Design the lid of a lunch box. It carries the gasket and four latches, and stores a spork under a clear cover on top. Datum: lid centre, on the plane of the latch hinges.

- Base: rim line 105.9 x 181.4 mm, R16.7, its top at -2 when latched.
- Gasket over it: 5.3 wide, 3.8 high when latched; it must stay in when the lid is lifted.
- Latches: axes 60.15 (83 wide) and 97.9 (46 wide) from centre. They snap on with 2.9 bores, pull down with 14 N each, and stop, straight out, on a heel 3.9 behind the axis. Gaps of 4.8 at 19 pitch, four and two a latch, leave room for supports.
- Cover: 79 x 147, R9.5, skirt 4.5 deep; four ribs 14 long, 2.3 down, at ±52 on its long sides. A finger must get under its end tab.
- Spork: 123 x 34; handle 14.5 wide, 3 thick, 6 above the bowl's underside.

Food reaches 90 °C. Yearly need: 200,000.

PP takes the heat and lets small undercuts strip from an injection mould.

Each latch gets a notch with a 3 mm bar, which the 2.9 mm bores pinch. Unsupported, the long bar would see 14 x 83.6/12 = 98 N mm, or 37 MPa, above PP's yield; webs at 19 mm pitch tie it to the notch's back wall, which also stops the heel. The notches are open above and below, so the mould parts through the bars.

The gasket's groove is 5 mm wide at its mouth and narrows with draft, so it grips a 5.3 mm back. Above, a raised frame surrounds a well 8.5 mm deep with an unbroken floor. A ledge stops the cover and shallow grooves take its ribs. A scoop 3.2 mm deep admits a fingertip under the tab. The spork's handle rests on a 6 mm saddle, between two clips with 0.25 mm barbs.

The part in FreeCAD (millimetres):

```python
"""Lid. Z = 0 is the top of its rim, 3.6 mm above the plane of the latch hinges."""

from math import radians, sqrt, tan
import FreeCAD as App
import Part
from FreeCAD import Vector

DRAFT, RIB_DRAFT = 1, 0.75
PLAY, CLEAR = 0.2, 0.3  # in a fit; where mouldings pass each other
LID_W, LID_L, LID_R, LID_EDGE_R, NOTCH_DEPTH = 124.5, 200, 26, 2, 6
FOOT_W, FOOT_L, FOOT_R = 103, 178, 16
FRAME_W, FRAME_L, FRAME_CORNER, FRAME_EDGE_R = 89, 167, 12, 1.5
SCOOP_W, SCOOP_FLOOR, SCOOP_R, SCOOP_BLEND = 26, 16, 9, 2
NICK_X, NICK_L, NICK = 20.5, 6, 0.6  # two nicks in the well's edge beside the scoop
CLIP_Y, CLIP_L, CLIP_T = -4, 8, 1.4
LID_WALL, RIB, SKIRT_H, FRAME_H, SCOOP_DEPTH = 1.8, 1.3, 9, 6, 3.2
WELL_DEPTH, WELL_FILLET, LEDGE_DEPTH, LEDGE_W = 8.5, 0.8, 4.5, 1.5
GROOVE_INSET = 7.7
GROOVE_W = 5
CLIP_BARB, CLIP_LEAD, SADDLE_W, SADDLE_Y = 0.25, 1.8, 10, -18
CURL_R = 3.6
BAR_D = 3
WEB_T = 3.6
WEB_PITCH = 19
LONG = dict(width=83, span=LID_W, turns=(0, 180), webs=4)
SHORT = dict(width=46, span=LID_L, turns=(90, 270), webs=2)
COVER_W = 79
COVER_L = 147
COVER_R = 9.5
DOME_L = 132
BEAD_Y, BEAD_L, BEAD_DEPTH, BEAD_CATCH, BEAD_SLOPE, BEAD_LEAD = 52, 14, 2.3, 0.3, 50, 1.6
HANDLE_W = 14.5
DISH_HALF, SPORK_EDGE_R = 19, 0.5
DISH = [*[(y, 6, 2, 3) for y in range(-66, 0, 9)],
        (6, 6, 5, 3), (15, 4, 14, 2.8), (24, 1, 15, 2.3), (33, 0.1, 11, 2), (42, 3, 7, 2.1), (51, 8.2, 1, 1.8),
        (60, 9.5, 0.5, 1.2), (69, 9.5, 0.5, 1.2)]
HINGE_INSET = NOTCH_DEPTH - CLEAR - CURL_R
FLOOR_Z = FRAME_H - WELL_DEPTH
SADDLE_H, HANDLE_RISE, HANDLE_T = DISH[0][1:]
CLIP_GRIP = SADDLE_H + HANDLE_T + HANDLE_RISE * (HANDLE_W / 2 / DISH_HALF) ** 2 - SPORK_EDGE_R * 0.6  # on the handle's rounded edge


def rectangle(width, length, z, x=0, y=0):
    """The corners of a rectangle centred on x, y."""
    return [Vector(x + i * width / 2, y + j * length / 2, z) for i, j in ((1, 1), (-1, 1), (-1, -1), (1, -1))]


def cut_rectangle(width, length, corner, z):
    """The points of a rectangle with its corners cut off."""
    x, y = width / 2, length / 2
    return [Vector(x, y - corner, z), Vector(x - corner, y, z), Vector(corner - x, y, z), Vector(-x, y - corner, z),
            Vector(-x, corner - y, z), Vector(corner - x, -y, z), Vector(x - corner, -y, z), Vector(x, corner - y, z)]


def polygon(points):
    """A closed wire through the points."""
    return Part.makePolygon(points + points[:1])


def make_prism(profile, y0, y1):
    """A prism from y0 to y1 on a profile of x, z points."""
    wire = polygon([Vector(x, y0, z) for x, z in profile])
    return Part.Face(wire).extrude(Vector(0, y1 - y0, 0))


def edges_at(shape, z):
    """The level edges of a shape at height z."""
    return [edge for edge in shape.Edges if abs(edge.CenterOfMass.z - z) < 1e-4]


def outline(inset, z, size=(LID_W, LID_L, LID_R)):
    """The lid's outline set in by inset."""
    width, length, radius = size
    radius -= inset
    ends = cut_rectangle(width - 2 * inset, length - 2 * inset, radius, z)
    shrink = 2 * (inset + radius * (1 - sqrt(0.5)))
    edges = []
    for i, middle in enumerate(rectangle(width - shrink, length - shrink, z)):
        start, end, following = ends[2 * i], ends[2 * i + 1], ends[(2 * i + 2) % 8]
        edges += [Part.Arc(start, middle, end).toShape(), Part.makeLine(end, following)]
    return Part.Wire(edges)


def drafted(inset, z0, z1, draft=DRAFT, band=0, size=(LID_W, LID_L, LID_R)):
    """A prism on the outline that narrows from z0 to z1; with band, a ring of that width."""
    slope = abs(z1 - z0) * tan(radians(draft))
    prism = Part.makeLoft([outline(inset, z0, size), outline(inset + slope, z1, size)], True, True)
    if band:
        prism = prism.cut(drafted(inset + band, z0, z1, -draft, size=size))
    return prism


def turned(turn, x, y, z):
    """The matrix of a place at x, y, z, turned about the lid's axis."""
    turning = App.Placement(Vector(0, 0, 0), App.Rotation(Vector(0, 0, 1), turn))
    return (turning * App.Placement(Vector(x, y, z), App.Rotation())).toMatrix()


def hinges(latch, z):
    """Places on the hinge lines of one pair of latches: x points outward, y along the hinge."""
    return [turned(turn, latch["span"] / 2 - HINGE_INSET, 0, z) for turn in latch["turns"]]


def make_block(width, front, back, z0, z1, draft):
    """A drafted block between two insets, placed from the hinge."""
    slope = abs(z1 - z0) * tan(radians(draft))
    x = HINGE_INSET - (front + back) / 2
    return Part.makeLoft([
        polygon(rectangle(back - front, width, z0, x)),
        polygon(rectangle(back - front - 2 * slope, width - 2 * slope, z1, x)),
    ], True, True)


def make_frame(wall=0):
    """The bevelled frame; with wall, the room below it."""
    inset = wall * tan(radians(20))
    top = polygon(cut_rectangle(FRAME_W - 2 * inset, FRAME_L - 2 * inset,
                                FRAME_CORNER - (2 - sqrt(2)) * inset, FRAME_H - wall))
    return Part.makeLoft([outline(inset, -wall, (FOOT_W, FOOT_L, FOOT_R)), top], True, True)


def make_well(wall=0):
    """The well with its ledge and finger scoop, grown by wall."""
    mouth = (COVER_W + 2 * PLAY, COVER_L + 2 * CLEAR, COVER_R + PLAY)
    cover = (COVER_W, COVER_L, COVER_R)
    low = FRAME_H - SCOOP_DEPTH - wall
    side = [(SCOOP_FLOOR / 2 + wall / 2, low), (SCOOP_W / 2 + 1.5 * wall, FRAME_H)]
    scoop = make_prism([*side, *[(-x, z) for x, z in reversed(side)]], -FOOT_L / 2, -DOME_L / 2)
    scoop = scoop.makeFillet(SCOOP_R + wall, [edge for edge in edges_at(scoop, low) if abs(edge.CenterOfMass.x) > 1])
    well = drafted(-wall, FRAME_H, FRAME_H - LEDGE_DEPTH - wall, size=mouth).fuse(
        drafted(LEDGE_W - wall, FRAME_H - LEDGE_DEPTH, FLOOR_Z - wall, size=cover))
    return well.makeFillet(WELL_FILLET, edges_at(well, FLOOR_Z - wall)).fuse(scoop)


def bead_places(z):
    """Where the four beads of the cover meet the well's walls, with the top of the frame at z: x points outward."""
    wall = COVER_W / 2 + PLAY - BEAD_DEPTH * tan(radians(DRAFT))
    return [turned(turn, wall, y, z - BEAD_DEPTH) for turn in (0, 180) for y in (-BEAD_Y, BEAD_Y)]


def make_bead(length, play=0):
    """A rib with a steep holding face above and a lead-in below; with play, its groove."""
    rise = (BEAD_CATCH + CLEAR) / tan(radians(BEAD_SLOPE))
    return make_prism([(-CLEAR, rise), (-CLEAR, -BEAD_LEAD - play), (BEAD_CATCH, 0)], -length / 2, length / 2)


def make_hinge_bar(latch):
    back, low = HINGE_INSET - NOTCH_DEPTH - RIB / 2, CURL_R - SKIRT_H + RIB / 2
    profile = [(0, 0), (back, 0), (back, low), (-BAR_D / 2, low), (-PLAY, -BAR_D / 2)]
    webs = []
    for i in range(latch["webs"]):
        y = (i - (latch["webs"] - 1) / 2) * WEB_PITCH
        webs.append(make_prism(profile, y - WEB_T / 2, y + WEB_T / 2))
    length = latch["width"] + RIB
    return Part.makeCylinder(BAR_D / 2, length, Vector(0, -length / 2, 0), Vector(0, 1, 0)).multiFuse(webs)


def make_cradle():
    """Two barbed clips and a saddle for the spork's handle, placed from the well's floor."""
    x, top = HANDLE_W / 2, CLIP_GRIP + CLIP_LEAD
    clip = make_prism([(x - PLAY / 2, 0), (x + CLIP_T + PLAY, 0), (x + CLIP_T - PLAY, top), (x + PLAY, top),
                       (x - CLIP_BARB, CLIP_GRIP + CLIP_BARB), (x, CLIP_GRIP)], -CLIP_L / 2, CLIP_L / 2)
    tip = CLIP_L / 2 - top * tan(radians(2 * DRAFT))
    side = [(-CLIP_L / 2, 0), (CLIP_L / 2, 0), (tip, top), (-tip, top)]
    taper = Part.Face(polygon([Vector(-HANDLE_W, y, z) for y, z in side])).extrude(Vector(2 * HANDLE_W, 0, 0))
    clip = clip.common(taper)
    slope = SADDLE_H * tan(radians(DRAFT))
    saddle = Part.makeLoft([
        polygon(rectangle(SADDLE_W, CLIP_T, 0, 0, SADDLE_Y - CLIP_Y)),
        polygon(rectangle(SADDLE_W - 2 * slope, CLIP_T - 2 * slope, SADDLE_H, 0, SADDLE_Y - CLIP_Y)),
    ], True, True)
    return clip.multiFuse([clip.mirror(Vector(0, 0, 0), Vector(1, 0, 0)), saddle])


# The underside
room = drafted(LID_WALL, -SKIRT_H, -LID_WALL).fuse(make_frame(LID_WALL)).cut(make_well(LID_WALL))
# Walls of the gasket's groove, and cheeks of the notches
room = room.cut(drafted(GROOVE_INSET - RIB, RIB, -SKIRT_H, RIB_DRAFT, band=GROOVE_W + 2 * RIB))
room = room.fuse(drafted(GROOVE_INSET, -SKIRT_H, -LID_WALL, RIB_DRAFT, band=GROOVE_W))
for latch in (LONG, SHORT):
    cheeks = make_block(latch["width"] + 2 * (CLEAR + RIB), LID_WALL / 2, GROOVE_INSET - RIB / 2, 0, -SKIRT_H, RIB_DRAFT)
    for place in hinges(latch, 0):
        room = room.cut(cheeks.transformed(place))

# Rim and skirt, widest on the hinge line
lid = drafted(0, -CURL_R, 0)
lid = lid.makeFillet(LID_EDGE_R, edges_at(lid, 0))
lid = lid.fuse(drafted(0, -CURL_R, -SKIRT_H)).fuse(make_frame())
lid = lid.makeFillet(FRAME_EDGE_R, edges_at(lid, FRAME_H))
lid = lid.cut(room).cut(make_well())
lid = lid.makeFillet(SCOOP_BLEND, [
    edge for edge in lid.Edges
    if edge.CenterOfMass.z > FRAME_H - FRAME_EDGE_R / 3
    and abs(abs(edge.CenterOfMass.x) - SCOOP_W / 2) < CLEAR
])
nick = Part.makeCylinder(NICK, NICK_L, Vector(NICK_X - NICK_L / 2, -COVER_L / 2 - CLEAR, FRAME_H), Vector(1, 0, 0))
lid = lid.cut(nick).cut(nick.mirror(Vector(0, 0, 0), Vector(1, 0, 0)))
groove = make_bead(BEAD_L + 2 * RIB, PLAY)
for place in bead_places(FRAME_H):
    lid = lid.cut(groove.transformed(place))
lid = lid.fuse(make_cradle().translated(Vector(0, CLIP_Y, FLOOR_Z)))
for latch in (LONG, SHORT):
    notch = [make_block(latch["width"] + 2 * CLEAR, -1, NOTCH_DEPTH, 0, z, -RIB_DRAFT) for z in (SKIRT_H, -SKIRT_H)]
    bar = make_hinge_bar(latch)
    for place in hinges(latch, -CURL_R):
        for half in notch:
            lid = lid.cut(half.transformed(place))
        lid = lid.fuse(bar.transformed(place))

result = lid.removeSplitter()
Part.show(result)
```
